- Gives the left arm of a serving robot its visible form. A metal plate inside carries the load.
- Datum: the shoulder axis and the plate's inner face; x outward, y backward, z up.
- The plate is 9.53 mm thick. Its outline runs through (y, z) = (-279, -6), (-152, 5), (-3, 58), (38, 53), (56, 7), (39, -45), (-26, -74), (-120, -85) and (-279, -72), with the seven corners behind the wrist rounded to 5 mm. Its edge may be drilled and tapped.
- A wrist block and its screw heads reach out to x = 58 between y = -253 and -193.
- At y = -279 a plastic wrist cap closes the arm. It is 68 mm wide from x = 0 and 70 mm high, centred at z = -39, with a spigot reaching 13 mm into the cover.
- The cover may reach out to x = 120.
- Guests brush against it, staff wipe it daily, and it comes off to reach the wrist screws.
- 100 a year.

With no load to carry, the cover can be a thin shell: ABS vacuum-formed as one open box, 2.6 mm thick, then trimmed, drilled and painted. Its walls have 3 degrees of draft so it leaves the tool, and 5 mm outer edges suit both forming and passing guests.

The box slips over the plate from outside and follows its outline, with 0.1 to 0.6 mm free around the plate's edge. It is 68 mm deep at the wrist, to meet the cap, and slopes out to 82 mm at the shoulder axis. Over the wrist block that leaves about 10 mm above the screw heads.

Six M3 screws go through the side walls into the plate's edge, which keeps them off the broad outer face. They are countersunk, because sleeves and cloths pass there. The wrist end is open for the cap's spigot, and two 3.4 mm holes in the outer face, 7 mm behind it, take the cap's screws.

CAD program (CadQuery, mm):

```python
"""Left arm cover."""

import math
import cadquery as cq

SIDES = (1, -1)
CLEAR = {3: 3.4, 4: 4.5, 5: 5.5, 6: 6.6, 8: 9}  # clearance holes
SINK = 2.24  # head of an ISO 10642 screw, in diameters
ARM_W, WRIST_W, ARM_WALL, ARM_EDGE_R, ARM_DRAFT, ARM_PLATE_T = 82, 68, 2.6, 5, 3, 9.53
ARM_END = -279
ARM_OUTLINE = ((ARM_END, -3), (-153, 8), (-3, 61), (40, 56), (59, 7), (42, -47), (-25, -77), (-120, -88), (ARM_END, -75))
COVER_SCREWS = ((0, 0.1), (0, 0.9), (1, 0.55), (3, 0.5), (6, 0.4), (7, 0.9))  # side of the outline, and share of its length
WRIST_Z = -39
CAP_SCREW_Y = 7
CAP_SCREW_Z = 18


def arm_body(inset):
    """The left arm's outer form, drafted for forming; it runs on past the wrist."""
    outside = cq.Workplane(arm_flank()).workplane(offset=-inset).rect(1000, 1000).extrude(100)
    return (
        arm_outline(inset, 20)
        .extrude(ARM_W + 10, taper=ARM_DRAFT)
        .cut(outside)
        .edges()
        .filter(lambda e: e.Center().x > 1)
        .fillet(ARM_EDGE_R - inset)
    )


def arm_flank():
    """The left arm's outer face, from the wrist end."""
    return cq.Plane(
        origin=(WRIST_W, ARM_END, WRIST_Z),
        xDir=(ARM_W - WRIST_W, -ARM_END, 0),
        normal=(-ARM_END, WRIST_W - ARM_W, 0),
    )


def arm_outline(inset, longer):
    first, last = cq.Vector(*ARM_OUTLINE[0]), cq.Vector(*ARM_OUTLINE[-1])
    ends = [end + (end - cq.Vector(*near)).normalized() * longer for end, near in ((first, ARM_OUTLINE[1]), (last, ARM_OUTLINE[-2]))]
    outline = cq.Workplane("YZ").polyline([ends[1], *ARM_OUTLINE[-2:0:-1], ends[0]]).close()
    return outline.offset2D(-inset, "intersection") if inset else outline


def cover_seats():
    """Where the screws sit on the left arm's cover, over the middle of the plate's edge."""
    seats, draft = [], math.radians(ARM_DRAFT)
    for k, share in COVER_SCREWS:
        a, b = (cq.Vector(0, *p) for p in ARM_OUTLINE[k:k + 2])
        out = cq.Vector(1, 0, 0).cross(b - a).normalized()
        origin = a + (b - a) * share + cq.Vector(ARM_PLATE_T / 2, 0, 0) - out * (ARM_PLATE_T / 2 * math.tan(draft))
        seats.append(cq.Plane(origin=origin, xDir=(1, 0, 0), normal=out))
    return seats


def make_left_arm_cover():
    past_wrist = cq.Workplane("XZ", origin=(0, ARM_END, 0)).rect(500, 500).extrude(50)
    cover = arm_body(0).cut(arm_body(ARM_WALL)).cut(past_wrist)
    for seat in cover_seats():
        cover = (
            cover.copyWorkplane(cq.Workplane(seat).workplane(offset=1))
            .cskHole(CLEAR[3], 2 * (SINK * 1.5 + 1.2), 90, depth=6)
        )
    return (
        cover.copyWorkplane(cq.Workplane(arm_flank()))
        .pushPoints([(CAP_SCREW_Y, s * CAP_SCREW_Z) for s in SIDES])
        .hole(CLEAR[3], 1.5 * ARM_WALL)
    )


result = make_left_arm_cover()
```
